This bracket joins a toy robot's arm to its shoulder. The shoulder's disc swings it fore and aft; a servo held in it spreads the arm sideways. Make 20,000 a year, one shape for left and right.

Datum: the disc's axis at its outer face; u outward, v up, w fore and aft.

- Disc: snap pins at v = ±10.
- Servo: axis along w at u = 33, v = -10. Its faces are at w = ±24.95, and its corners sweep a 17.4 mm radius.
- At one face a splined axle, eight keys on a core that tapers from 6.04 to 5.92 mm, locks to the bracket. At the other a 5.66 mm pin must turn freely. Either may be at either end. The pin's head and the axle's 6.6 mm collar seat in a 6.8 x 0.9 mm recess whose mouth is at w = ±31.6; the axle's 8.4 mm flange lies on the face round it.
- Shoulder guard: pins at u = 5, w = ±10, in an edge at v = 15.

Each axis can push with 0.72 N m. The arm held out sideways adds 0.35 N m at the disc. Leave grid holes round the servo's axis for children's additions, on friction pins that go 9.8 mm deep.

A servo held at one face only would load its output sideways, so the bracket is a U with an ear at each face. Both ears have the same splined hole: the axle keys in it, and the plain pin turns on its lands. That lets one ABS moulding serve both arms.

The base is a frame of 30 x 50 mm, 9.9 mm thick. It leaves over 5 mm for the servo's corners. The swing torque puts 0.72 / 0.02 = 36 N on each disc pin.

The ears start 25.1 mm from the middle and open slightly toward their tips for draft. They are about 3.5 mm thick, but 1.9 mm in the sunk field near their roots, where the spread torque stresses them by only some 1.7 MPa. Bosses reach out to 31.6 mm where the holes need depth. Round each axis are two pin holes and two cross holes, 10 mm away. The bosses of these pin holes rise further, to 35 mm, which keeps the friction pins 35 - 9.8 - 24.95 = 0.25 mm off the servo. With their mouths at 31.6 mm, the servo's face would lie only 31.6 - 24.95 = 6.65 mm behind them, and a pin would strike it 3.15 mm before it is home. Four slides form the holes in ears and edges.

The part in CadQuery (millimetres):

```python
"""Shoulder bracket. The origin is the middle of its base: x is the brief's v, z is u - 5, and y runs along w."""

import math
import cadquery as cq

P = 10  # pitch
HALF = 4.95  # half a beam's thickness: neighbours stay 0.1 apart
HOLE, WAIST = 5.6, 5.57  # a hole with draft from both faces is narrowest at its waist
RECESS, RECESS_DEEP = 6.8, 0.9  # at each mouth, for a pin's collar or barb
SOCKET = 8.4  # outside of a tube round one hole
DRAFT = 0.6
SLOPE = math.tan(math.radians(DRAFT))
POCKET_DEEP, CORE_HOLE = 2.2, 3.6  # cored out between holes
CROSS = 5.6
CROSS_ARM = 2
SERVO_HALF = 14.95
SERVO_FACE = 24.95
SPLINE, SPLINE_KEY = 5.86, 1.2
EAR_IN, EAR_OUT, EAR_BOSS, EAR_R, EAR_BEVEL = 25.1, 28.6, 31.6, 14.95, 14
SPREAD_OUT, SPREAD_DOWN = 28, 10  # from the shoulder bracket's web


def turned(*points):
    """A solid of revolution about y through (radius, y) points."""
    return cq.Workplane("XY").polyline(points).close().revolve(360, (0, 0), (0, 1))


def bore(deep, slope=0):
    """A pin hole from its mouth at y = 0 inward along y."""
    return turned(
        (0, 0),
        (RECESS / 2 + 0.03, 0),
        (RECESS / 2, RECESS_DEEP),
        (HOLE / 2 + slope * (deep - RECESS_DEEP), RECESS_DEEP),
        (HOLE / 2, deep),
        (0, deep),
    )


# The web: a frame of 3 x 5 cells round a window
web = cq.Workplane("XY").box(2 * SERVO_HALF, 2 * SERVO_FACE, 2 * HALF)

opening = cq.Sketch().rect(2 * (P - HALF), 2 * (2 * P - HALF)).vertices().fillet(1)
window = (
    cq.Workplane("XY", origin=(0, 0, -HALF))
    .placeSketch(opening)
    .extrude(HALF, taper=DRAFT)
)
web = web.cut(window).cut(window.mirror("XY"))

# Holes through one cell along z, with draft from both faces
land = HALF - RECESS_DEEP
half = [
    (WAIST / 2 + SLOPE * land, land),
    (RECESS / 2, land),
    (RECESS / 2 + 0.03, HALF),
    (0, HALF),
]
hole = turned(*[(r, -h) for r, h in half[::-1]], (WAIST / 2, 0), *half).rotate(
    (0, 0, 0), (1, 0, 0), 90
)
for x in (-P, 0, P):
    for y in (-2 * P, -P, 0, P, 2 * P):
        if x or abs(y) == 2 * P:
            web = web.cut(hole.translate((x, y, 0)))

# The waisted pockets between neighbouring holes, on both faces; places: (x, y, angle)
waist = (
    cq.Sketch()
    .rect(3.4, 7.4)
    .push([(-P / 2, 0), (P / 2, 0)])
    .circle(4.4, mode="s")
    .reset()
    .clean()
)
pocket = (
    cq.Workplane("XY", origin=(0, 0, -HALF))
    .placeSketch(waist)
    .extrude(POCKET_DEEP, taper=DRAFT)
)
between = [(x, y, 0) for x in (-5, 5) for y in (-20, 20)]
between += [(x, y, 90) for x in (-10, 10) for y in (-15, -5, 5, 15)]
for x, y, angle in between:
    tool = pocket.rotate((0, 0, 0), (0, 0, 1), angle).translate((x, y, 0))
    web = web.cut(tool).cut(tool.mirror("XY"))

# Two pin holes in an edge of the web; the field between their rings is sunk
field = (
    cq.Sketch()
    .rect(2 * P, 7.4)
    .push([(-P, 0), (P, 0)])
    .circle(SOCKET / 2, mode="s")
    .reset()
    .clean()
)
edge = cq.Workplane("YZ", origin=(SERVO_HALF, 0, 0))
edge_bore = bore(P).rotate((0, 0, 0), (0, 0, 1), 90)
for tool in (
    edge.placeSketch(field).extrude(-0.5),
    edge.circle(CORE_HOLE / 2).extrude(-1.2),
    edge_bore.translate((SERVO_HALF, -P, 0)),
    edge_bore.translate((SERVO_HALF, P, 0)),
):
    web = web.cut(tool).cut(tool.mirror("YZ"))

# Pin holes, cross holes and the joint's splined hole in each ear
x, z = -SPREAD_DOWN, SPREAD_OUT
pins = [(x + P, z), (x - P, z)]
crosses = [(x, z + P), (x, z - P)]
# How far the bosses of the pin holes reach. The shoulder's take friction pins, which go 9.8 deep and end 0.25 off the servo
PIN_BOSS = 35

# The ear's sides run into the round about the joint
ear = (
    cq.Workplane("XZ", origin=(0, -SERVO_FACE, 0))
    .moveTo(-SERVO_HALF, -1)
    .lineTo(SERVO_HALF, -1)
    .lineTo(SERVO_HALF, 22)
    .lineTo(3.730124, 33.914913)
    .threePointArc((x, z + EAR_R), (-19.205367, 16.220199))
    .lineTo(-SERVO_HALF, 12)
    .close()
    .extrude(EAR_OUT - SERVO_FACE, taper=EAR_BEVEL)
)
boss_plane = cq.Workplane("XZ", origin=(0, -(EAR_IN + 1), 0))
ear = ear.union(
    boss_plane.pushPoints(crosses + [(x, z)])
    .circle((SOCKET + 0.4) / 2)
    .extrude(EAR_BOSS - EAR_IN - 1, taper=2)
)
ear = ear.union(
    boss_plane.pushPoints(pins)
    .circle((SOCKET + 0.4) / 2)
    .extrude(PIN_BOSS - EAR_IN - 1, taper=DRAFT)
)
ear = ear.cut(
    cq.Workplane("ZX", origin=(1, -EAR_OUT, 6.5)).rect(7, 18).extrude(1.6, taper=20)
)

# The room between the ears, wider toward their tips
tip = 5 * P
ear = ear.cut(
    cq.Workplane("YZ")
    .polyline(
        [(-EAR_IN, HALF), (0, HALF), (0, tip), (-EAR_IN - SLOPE * (tip - HALF), tip)]
    )
    .close()
    .extrude(5 * P, both=True)
)

# Holes with draft
pin_hole = bore(PIN_BOSS - EAR_IN, SLOPE)
for px, pz in pins:
    ear = ear.cut(pin_hole.translate((px, -PIN_BOSS, pz)))

deep = EAR_BOSS - EAR_IN
more = 2 * SLOPE * deep
cross = (
    cq.Sketch()
    .rect(P, CROSS_ARM + more)
    .rect(CROSS_ARM + more, P)
    .clean()
    .circle((CROSS + more) / 2, mode="i")
    .clean()
)
cross_socket = (
    cq.Workplane("ZX", origin=(0, -EAR_BOSS, 0))
    .placeSketch(cross)
    .extrude(deep, taper=DRAFT)
)
for px, pz in crosses:
    ear = ear.cut(cross_socket.translate((px, 0, pz)))

# A drive axle is keyed in the splined hole; a bolt pin turns freely on its lands
long = EAR_BOSS - RECESS_DEEP - SERVO_FACE - 0.1
wider = 2 * SLOPE * long
spline = (
    cq.Sketch()
    .rect(P, SPLINE_KEY + wider)
    .rect(P, SPLINE_KEY + wider, 45)
    .rect(P, SPLINE_KEY + wider, 90)
    .rect(P, SPLINE_KEY + wider, 135)
    .clean()
    .circle((RECESS - 0.06) / 2, mode="i")
    .circle((SPLINE + wider) / 2)
    .clean()
)
recess = turned(
    (0, 0), (RECESS / 2 + 0.03, 0), (RECESS / 2, RECESS_DEEP), (0, RECESS_DEEP)
)
ear = ear.cut(recess.translate((x, -EAR_BOSS, z))).cut(
    cq.Workplane("ZX", origin=(x, -EAR_BOSS + RECESS_DEEP, z))
    .placeSketch(spline)
    .extrude(long, taper=DRAFT)
)

result = web.union(ear).union(ear.mirror("XZ"))
```
